Coiled power leads hang from the roof of a weeding robot to ten moving arms, five on each side of the machine's middle line, and need a fixed line to start from. The arms of each side slide lengthways, and the middles of their travels lie at 0, ±260 and ±520 mm. Each lead ends in a cable eye with an M6 stud; it weighs 10 N on its support and pulls sideways with up to 20 N. The roof's end rails are steel, 3480 mm apart and 80 mm wide. At the middle line their undersides are free for 68 mm from the inner edge, up to a camera's tab, and the arms leave 520 mm between the two rows. Twelve machines a year are built, for outdoor work.

Each lead should start at the middle of its arm's travel, since that keeps its longest stretch as short as possible. One rail down the middle line can do this for both sides, with five eyes on each face at 0, ±260 and ±520.

The load is light. I choose S235 tube 40 × 40 × 2, sawn to 3580, so that each end laps 50 mm under an end rail and is welded there. All ten leads weigh 100 N. Taken at mid-span they bend the rail by about 6 mm, and its own weight adds about 3 mm, which the leads don't notice. The sideways pulls of the two rows largely cancel.

The 2 mm wall is too thin for an M6 thread, so each eye gets a 9 mm hole for a rivet nut. The holes are drilled in a jig, and the rail is powder coated after welding.

CAD program (OpenSCAD, mm):

```openscad
// Lead rail.

$fn = 96;
eps = 0.01;

LENGTH = 3740;
LEAD_RAIL = [40, 40, 2];
LEAD_RAIL_LENGTH = LENGTH - 160;
ARMS = 5;
ARM_SPAN = 2850;
ARM_ROOM = 260;
RIVET_NUT = 9;  // hole for M6

module rounded_rectangle(w, h, r) {
    offset(r = r)
        square([w - 2 * r, h - 2 * r], center = true);
}

// A stock hollow section along x, its middle at the origin.
module tube(size, length) {
    w = size[0];
    h = size[1];
    wall = size[2];
    rotate([90, 0, 90])
        linear_extrude(height = length, center = true)
            difference() {
                rounded_rectangle(w, h, 2 * wall);
                rounded_rectangle(w - 2 * wall, h - 2 * wall, wall);
            }
}

ARM_LIMITS = [for (k = [0 : ARMS - 1])
    [ARM_ROOM * k - ARM_SPAN / 2, ARM_SPAN / 2 - ARM_ROOM * (ARMS - 1 - k)]];
LEAD_X = [for (limits = ARM_LIMITS) (limits[0] + limits[1]) / 2];

// Runs between the two rows, and holds each arm's lead at the middle of its travel.
module lead_rail() {
    difference() {
        tube(LEAD_RAIL, LEAD_RAIL_LENGTH);
        // Rivet nut holes, through both side walls
        for (x = LEAD_X)
            translate([x, 0, 0])
                rotate([90, 0, 0])
                    cylinder(d = RIVET_NUT, h = LEAD_RAIL[0] + 2 * eps, center = true);
    }
}

lead_rail();
```
